Design a cover that shuts a toothed belt's bay from above. The scanner has two such bays, left and right, and one part should serve both: 160 a year.

Measure from the axis of a round spacer, 10 mm across, that crosses the bay. The deck ends 33 mm in front of it and the rear wall stands 53 mm behind; their tops lie 11 and 10 mm below the axis. The bay is 24 mm wide between two plates. Their tops lie 8 mm above the axis, but from 8 mm behind it the outer plate's edge falls, to 5.5 mm below the axis at the rear wall. At 31 mm behind and 12 mm below the axis, one bay holds a belt pulley 32 mm across its flange, and the other the tail of a motor, 40 mm across. A second, swapped pair lies 12 mm in front and 29 mm below. To tighten its belt, each motor slides up to 1 mm away from its wheel's axle, which lies below. The outer cover leaves 13 mm above the axis. There is no load beyond a stray finger, but there is vibration, damp and rust dust.

The spacer is already there, so the cover hangs on it by an eye of 10.3 mm and needs no screws. Its front and rear legs reach 19 mm below the axis, between deck and rear wall with 0.3 mm at each end, so it can't swing round the spacer.

It is a bent strip 2.5 mm thick and 23.4 mm wide, which leaves 0.3 mm to each plate. The top lies 11.5 mm above the axis. A round notch, 41 mm wide and open below, clears the motor's tail by 0.5 mm, and by 0.1 mm with the motor at the end of its slide. A touch there does no harm, as the tail doesn't turn. The pulley needs less, so the same piece fits both bays. The notch thins the rear leg locally, which is acceptable without load.

The cover doesn't shut the bay's side. Above the outer plate's falling edge a gap stays open, up to 14 mm high at the rear leg, and a finger can reach the upper pulley through it. A side wall on this piece can't close it, since in the other bay the motor's tail passes there. The designer of the outer plate beside the upper pulley is therefore asked to keep its edge higher: falling evenly to 5 mm above the axis at 51 mm behind it, and only then dropping to the present edge, which it meets at 58 mm. That leaves a gap of 4 mm under the strip, too low for a finger, and 0.7 mm between plate and outer cover. The higher edge would bar the key from the motor's upper rear screw, so the plate also needs a hole of 5.5 mm there, 43.3 mm behind the axis and 0.3 mm above it. Until the plate has both, the outer cover must be screwed on before the drives get power.

Printed PA12 gives eye, strip and notch in one piece without a tool. It stays unpainted, as nobody sees it.

The part in FreeCAD (millimetres):

```python
"""Belt cover. Shuts the belt's bay from above. It hangs on the upper spacer, between the deck and the rear wall.
x points to the rear and z up; the spacer's axis lies at x = 126, z = 114."""

from math import atan2, cos, degrees, radians, sin, tan
import FreeCAD as App
import Part
from FreeCAD import Vector

Y = Vector(0, 1, 0)


def polar(radius, angle, centre=(0, 0)):
    return centre[0] + radius * cos(radians(angle)), centre[1] + radius * sin(radians(angle))


def bearing_to(a, b):
    return degrees(atan2(b[1] - a[1], b[0] - a[0]))


def facing(way, *points):
    """Seats of screws or mouths of holes: each a point, and the way out of the work."""
    return [(Vector(*p), way) for p in points]


GAP = 0.3  # between printed pieces
WALL = 2.5
AXLE_X = 154
WHEEL_D = 94
AXLE_Z = WHEEL_D / 2
FRAME_IN, FRAME_OUT = 76, 86  # faces of the side plates
BELT_CENTRES = 55
BELT_ANGLES = (136, 87)  # left, right
DRIVE_AT = [polar(BELT_CENTRES, a, (AXLE_X, AXLE_Z)) for a in BELT_ANGLES]
MOTOR_FACE = 44
MOTOR_PLATE = 8
MOTOR_TAIL_D = 40
SPACER_SEATS = facing(Y, (104, FRAME_OUT, 52), (126, FRAME_OUT, 114))
DECK_X = (-103, 93)
REAR_WALL = (179, 191)
BELT_COVER_Z = (95, 125.5)
SPACER_D = 10


def side(y):
    """Sketch plane for x and z, at y."""
    return App.Placement(Vector(0, y, 0), App.Rotation(Vector(1, 0, 0), 90))


def line(a, b):
    return Part.makeLine(Vector(*a), Vector(*b))


def arc(a, b, c):
    return Part.Arc(Vector(*a), Vector(*b), Vector(*c)).toShape()


def placed_face(plane, edges):
    return Part.Face(Part.Wire(edges)).transformed(plane.toMatrix())


def outline(plane, corners):
    """A face through corners (a, b) or (a, b, radius)."""
    turns = []
    for before, here, after in zip([corners[-1], *corners], corners, [*corners[1:], corners[0]]):
        if len(here) == 2:
            turns.append([here])
            continue
        come, go = bearing_to(before, here), bearing_to(here, after)
        half, radius = ((go - come + 180) % 360 - 180) / 2, here[2]
        back, bulge = radius * abs(tan(radians(half))), radius / cos(radians(half)) - radius
        turns.append([polar(-back, come, here), polar(bulge, come + half + (90 if half > 0 else -90), here), polar(back, go, here)])
    edges = []
    for turn, following in zip(turns, [*turns[1:], turns[0]]):
        if len(turn) > 1:
            edges.append(arc(*turn))
        edges.append(line(turn[-1], following[0]))
    return placed_face(plane, edges)


def slot(plane, a, b, width):
    r, way = width / 2, bearing_to(a, b)
    a_left, a_right = polar(r, way + 90, a), polar(r, way - 90, a)
    b_left, b_right = polar(r, way + 90, b), polar(r, way - 90, b)
    return placed_face(plane, [
        line(a_right, b_right),
        arc(b_right, polar(r, way, b), b_left),
        line(b_left, a_left),
        arc(a_left, polar(-r, way, a), a_right),
    ])


def bent_strip(plane, path, radius, thickness):
    """Section of a bent sheet; path is its outer face, with the metal to its left."""
    turns = [(bearing_to(b, c) - bearing_to(a, b) + 180) % 360 - 180 for a, b, c in zip(path, path[1:], path[2:])]
    ways = [bearing_to(a, b) for a, b in zip(path, path[1:])]
    inner = [(*polar(thickness / cos(radians(t / 2)), w + t / 2 + 90, p), radius) for p, w, t in zip(path[1:], ways, turns)]
    return outline(plane, [path[0], *((*p, radius + thickness) for p in path[1:-1]), path[-1], polar(thickness, ways[-1] + 90, path[-1]), *inner[::-1], polar(thickness, ways[0] + 90, path[0])])


front, back, face_y = DECK_X[1] + GAP, REAR_WALL[0] - GAP, MOTOR_FACE + MOTOR_PLATE + GAP
face = side(face_y)
eye, width = (SPACER_SEATS[1][0].x, SPACER_SEATS[1][0].z), FRAME_IN - MOTOR_FACE - MOTOR_PLATE - 2 * GAP

part = bent_strip(face, [(back, BELT_COVER_Z[0]), (back, BELT_COVER_Z[1]), (110, BELT_COVER_Z[1]), (front, 108), (front, BELT_COVER_Z[0])], 2, WALL).extrude(Y * width)
part = part.fuse(slot(face, eye, (eye[0], BELT_COVER_Z[1] - SPACER_D / 2 - 4), SPACER_D + 6).extrude(Y * width)).removeSplitter()
part = part.cut(Part.makeCylinder((SPACER_D + GAP) / 2, width, Vector(eye[0], face_y, eye[1]), Y))
part = part.cut(slot(face, DRIVE_AT[1], polar(30, -90, DRIVE_AT[1]), MOTOR_TAIL_D + 1).extrude(Y * width))

result = part.removeSplitter()
Part.show(result)
```
